Please design the propeller that lifts when turning counter-clockwise, seen from above, on a six-rotor camera aircraft. Each aircraft carries three, so we need 600 a year.

It sits on a flat, 19 mm wide seat and is centred by an M6 stud that stands 20.5 mm above that seat. A 1.6 mm washer and an M6 lock nut go on top, and the nut must be fully engaged.

In hover it has to give 12 N at 5,400 rpm for 0.24 N m. At full power it gives 24 N at 7,700 rpm for 0.48 N m. The neighbouring rotor axes are 480 mm away, so keep the swept circle under 400 mm. It flies outdoors in dry weather and must run smoothly enough for photography.

Hover fixes the size. A 330 mm disc giving 12 N at 90 rev/s needs a thrust coefficient of 12 / (1.2 × 90² × 0.33⁴) = 0.10, which suits two blades with a pitch of half the diameter, 165 mm.

At 600 a year, injection moulding in 30% glass-filled nylon gives both blades the same twisted shape. The hub's sides taper 0.15 mm from mid-height to each face for release, and the blade edges are 0.8 mm thick so that they fill. Scraping the heavy blade balances it.

The chord peaks at 36 mm, 84 mm out, and narrows to 7 mm at the tip. At the hub the section is an oval of about 14 × 4.3 mm. Half of full thrust, 12 N acting about 108 mm further out, bends it to roughly 60 MPa, before centrifugal pull; a spin test must confirm it.

The hub is 8 mm high, which leaves 10.9 mm of stud above the washer for the nut. Its bore is 6.1 mm.

CAD program (FreeCAD, mm):

```python
"""Propeller CCW. The origin is on the axis at the hub's mid-height, 4 mm above the seat; z points up."""

import math
import FreeCAD as App
import Part
from FreeCAD import Vector

PROP_HUB_D, PROP_HUB_H, PROP_BORE, PROP_PITCH, PROP_EDGE = 14.5, 8, 6.1, 165, 0.8
BLADE = [(2, 13.4, 4.3), (12, 14.5, 4.3), (22, 17, 4.2), (36, 22.5, 3.9), (52, 29, 3.4), (67, 34, 2.9), (84, 36, 2.5), (102, 35, 2.2),
         (120, 31, 2), (137, 25, 1.7), (150, 19, 1.5), (159, 13, 1.3), (165, 7, 1.1)]  # radius, chord in plan, thickness
BLADE_ROOT, BLADE_FULL = 9, 52  # the twist grows between these radii


def section(points):
    """The half section (r, z) of a turned piece."""
    corners = [Vector(x, 0, z) for x, z in points]
    return Part.Face(Part.makePolygon(corners + corners[:1]))


def blade_station(r, chord):
    """Leading edge and slope of a blade's chord at radius r, and how far its twist has grown."""
    t = min(max((r - BLADE_ROOT) / (BLADE_FULL - BLADE_ROOT), 0), 1)
    grown = t * (2 - t)
    return chord * (0.5 - 0.12 * grown), grown * PROP_PITCH / (2 * math.pi * max(r, BLADE_FULL)), grown


def spline(points):
    """A smooth edge through the points."""
    curve = Part.BSplineCurve()
    curve.interpolate(points)
    return curve.toShape()


def blade_section(r, chord, thickness, hand):
    """An aerofoil, oval at the root and flat beneath further out."""
    lead, slope, grown = blade_station(r, chord)
    under = 0.5 * (1 - grown)
    upper, lower = [], []
    for u in (0, 0.06, 0.16, 0.32, 0.55, 0.8, 1):
        y = lead - u * chord
        swell = (thickness - PROP_EDGE) * math.sin(math.pi * u ** 0.65)
        upper.append(Vector(r, hand * y, slope * y + PROP_EDGE / 2 + (1 - under) * swell))
        lower.append(Vector(r, hand * y, slope * y - PROP_EDGE / 2 - under * swell))
    return Part.Wire([
        spline(upper),
        Part.LineSegment(upper[-1], lower[-1]).toShape(),
        spline(lower[::-1]),
        Part.LineSegment(lower[0], upper[0]).toShape(),
    ])


hand = 1

r, h = PROP_HUB_D / 2, PROP_HUB_H / 2
blade = Part.makeLoft([blade_section(*row, hand) for row in BLADE], True, False, False, 8)
opposite = blade.rotated(Vector(0, 0, 0), Vector(0, 0, 1), 180)
hub = section([(0, -h), (r - 0.15, -h), (r, 0), (r - 0.15, h), (0, h)]).revolve(Vector(0, 0, 0), Vector(0, 0, 1), 360)
bore = Part.makeCylinder(PROP_BORE / 2, PROP_HUB_H + 2, Vector(0, 0, -h - 1))

result = hub.multiFuse([blade, opposite]).cut(bore).removeSplitter()
Part.show(result)
```
